At the tip of each drone arm a two-part housing grips a 20.64 mm tube and carries two motors, and this is its lower half, 160 a year, in dry air. Measured from the motor's axis with x outward, and downward from the tube's axis, the tube ends at x = -47 and needs a 3 mm locating pin from below at x = -57; the upper half's M3 x 25 screws pass 17.5 mm of metal at x = -63 and -50, y = ±15, and at (24.3, ±17). The motor seats 17.5 mm down, pushes up with 45 N, and has four M3 holes on a 25 mm circle, a 14 mm pilot, three 6.5 mm air holes and a 9.5 mm wire hole at radius 14, the latter toward +x; its 13 x 5.2 mm plug must go through, and a 25 x 40 mm controller with M2.5 holes 33 mm apart needs room and cooling air.

Two jobs shape this half: squeezing the tube and housing the electronics. I mill it from 6061-T6 as an open tray, 103 mm long and 62 mm wide at the round end, with 1.6 mm walls and a 3 mm floor. A casting would need a pattern and still have to be machined.

The tail is a solid saddle, 23 mm long. The faces are relieved by 0.25 mm from x = 14 back to the tail, so the halves meet only at the round end and the four tail screws press on the tube. All six threads are blind from the parting face, and the screws engage about 7 mm. The pin is pressed into a reamed hole under the saddle.

A 6 mm slot joins the wire hole to the 14.2 mm pilot hole. The plug's 14.0 mm diagonal passes there, and the wires then slide across. Two bosses, 5 mm high, hold the controller off the floor, over four vent slots.

The model, in CadQuery:

```python
"""Lower pod, drawn upside down: z runs downward from the tube's axis, and x outward from the motor's."""

import math
import cadquery as cq

CLEAR_M3 = 3.2
PITCHES = {2.5: 0.45, 3: 0.5, 5: 0.8, 6: 1, 6.35: 1.27}
LEAD_IN = 0.3
PIN_PRESS = 0.02
KEY_D = 3  # the pin that locates the arm's tube in this half
PILOT_D = 14
MOTOR_PCD = 25  # standard outrunner base, four M3 on a 25 circle
BASE_VENT_D = 6.5
BASE_VENT_R = 14
LEAD_HOLE = 9.5
POD_R, POD_NOSE, POD_H, POD_END, POD_END_W, POD_CORNER, POD_EDGE = 31, 4, 17.5, -68, 44, 5, 0.6
POD_WALL, POD_FLOOR, POD_ROOM, POD_FILLET, POD_BOSS = 1.6, 3, -45, 2.6, 8
POD_GAP, POD_GAP_END = 0.5, 14  # the halves meet at the round end only, so the screws squeeze the tube
POD_RIM_R, POD_RIM_ANGLE = 26.5, 40
POD_CLAMP_SCREWS = [(x, y) for x in (-63, -50) for y in (-15, 15)]
POD_RIM_SCREWS = [(POD_NOSE + POD_RIM_R * math.cos(math.radians(a)), POD_RIM_R * math.sin(math.radians(a))) for a in (-POD_RIM_ANGLE, POD_RIM_ANGLE)]
POD_SCREWS = POD_CLAMP_SCREWS + POD_RIM_SCREWS
POD_THREAD = 9.5
POD_KEY_X = -57
VENTS, VENT_PITCH, VENT_W, VENT_L = 4, 5, 2.8, 22
ESC_X = -31
ESC_HOLES = 33
ESC_BOSS_D = 6
ESC_BOSS_H = 5
ESC_THREAD = 5.2
VENT_X = ESC_X - VENT_PITCH / 2
PLUG_SLOT = 6  # joins the phase wires' hole to the pilot's as a keyhole, so that a motor goes on and comes off with its plug
ARM_D = 20.637


def tapped_hole(d, depth):
    """A blind thread that goes up from z = 0, with its core hole three pitches deeper."""
    core, floor = (d - PITCHES[d]) / 2, depth + 3 * PITCHES[d]
    return (
        cq.Workplane("XZ")
        .polyline([(0, 0), (d / 2, 0), (d / 2, depth), (core, depth), (core, floor), (0, floor + 0.6 * core)])
        .close()
        .revolve(360, (0, 0, 0), (0, 1, 0))
    )


def pod_outline(inset=0):
    """The line round the motor's circle and the two corners at the arm's end."""
    x, y = POD_END + POD_CORNER, POD_END_W / 2 - POD_CORNER
    nose, corner = POD_R - inset, POD_CORNER - inset
    normal = math.atan2(y, x - POD_NOSE) - math.acos((POD_R - POD_CORNER) / math.hypot(x - POD_NOSE, y))
    nx, ny = math.cos(normal), math.sin(normal)
    return (
        cq.Workplane("XY")
        .moveTo(POD_NOSE + nose * nx, -nose * ny)
        .threePointArc((POD_NOSE + nose, 0), (POD_NOSE + nose * nx, nose * ny))
        .lineTo(x + corner * nx, y + corner * ny)
        .tangentArcPoint((x - corner, y), relative=False)
        .lineTo(x - corner, -y)
        .tangentArcPoint((x + corner * nx, -y - corner * ny), relative=False)
        .close()
    )


def pod_half():
    """A tray that is open toward z = 0, with the motor on its floor and a saddle for the arm."""
    floor = POD_H - POD_FLOOR
    esc_holes = [(ESC_X, -ESC_HOLES / 2), (ESC_X, ESC_HOLES / 2)]

    room = (
        pod_outline(POD_WALL)
        .extrude(floor)
        .cut(cq.Workplane("XY", origin=(POD_ROOM - POD_R, 0, 0)).box(POD_R, 2 * POD_R, floor, centered=(False, True, False)))
        .cut(cq.Workplane("XY").pushPoints(POD_RIM_SCREWS).circle(POD_BOSS / 2).extrude(floor))
        .edges("|Z")
        .filter(lambda e: not POD_ROOM + 1 < e.Center().x < POD_NOSE)
        .fillet(POD_FILLET)
    )
    pod = pod_outline().extrude(POD_H).faces(">Z").edges().chamfer(POD_EDGE).cut(room)

    pod = pod.union(
        cq.Workplane("XY", origin=(0, 0, floor - ESC_BOSS_H))
        .pushPoints(esc_holes)
        .circle(ESC_BOSS_D / 2)
        .extrude(ESC_BOSS_H)
    )
    for x, y in esc_holes:
        pod = pod.cut(tapped_hole(2.5, ESC_THREAD).translate((x, y, floor - ESC_BOSS_H)))

    arm = cq.Workplane("YZ", origin=(POD_END, 0, 0)).circle(ARM_D / 2).extrude(POD_ROOM - POD_END)
    gap = cq.Workplane("XY").box(4 * POD_R, 3 * POD_R, POD_GAP).translate((POD_GAP_END - 2 * POD_R, 0, 0))

    openings = (
        cq.Workplane("XY", origin=(0, 0, floor))
        .circle(PILOT_D / 2 + 0.1)
        .extrude(POD_FLOOR)
        .polarArray(MOTOR_PCD / 2, 45, 360, 4)
        .circle(CLEAR_M3 / 2)
        .extrude(POD_FLOOR)
        .polarArray(BASE_VENT_R, 90, 180, 3)
        .circle(BASE_VENT_D / 2)
        .extrude(POD_FLOOR)
        .pushPoints([(BASE_VENT_R, 0)])
        .circle(LEAD_HOLE / 2)
        .extrude(POD_FLOOR)
        .pushPoints([(BASE_VENT_R / 2, 0)])
        .rect(BASE_VENT_R, PLUG_SLOT)
        .extrude(POD_FLOOR)
    )
    vents = (
        cq.Workplane("XY", origin=(VENT_X, 0, floor))
        .rarray(VENT_PITCH, 1, VENTS, 1)
        .slot2D(VENT_L, VENT_W, 90)
        .extrude(POD_FLOOR)
    )
    return pod.cut(arm).cut(gap).cut(openings).cut(vents)


def make_lower_pod():
    pod = pod_half()
    for x, y in POD_SCREWS:
        pod = pod.cut(tapped_hole(3, POD_THREAD).translate((x, y, 0)))
    return (
        pod.faces(">Z")
        .workplane(origin=(POD_KEY_X, 0, POD_H))
        .cskHole(KEY_D - PIN_PRESS, KEY_D + 2 * LEAD_IN, 90, depth=POD_H)
    )


result = make_lower_pod()
```
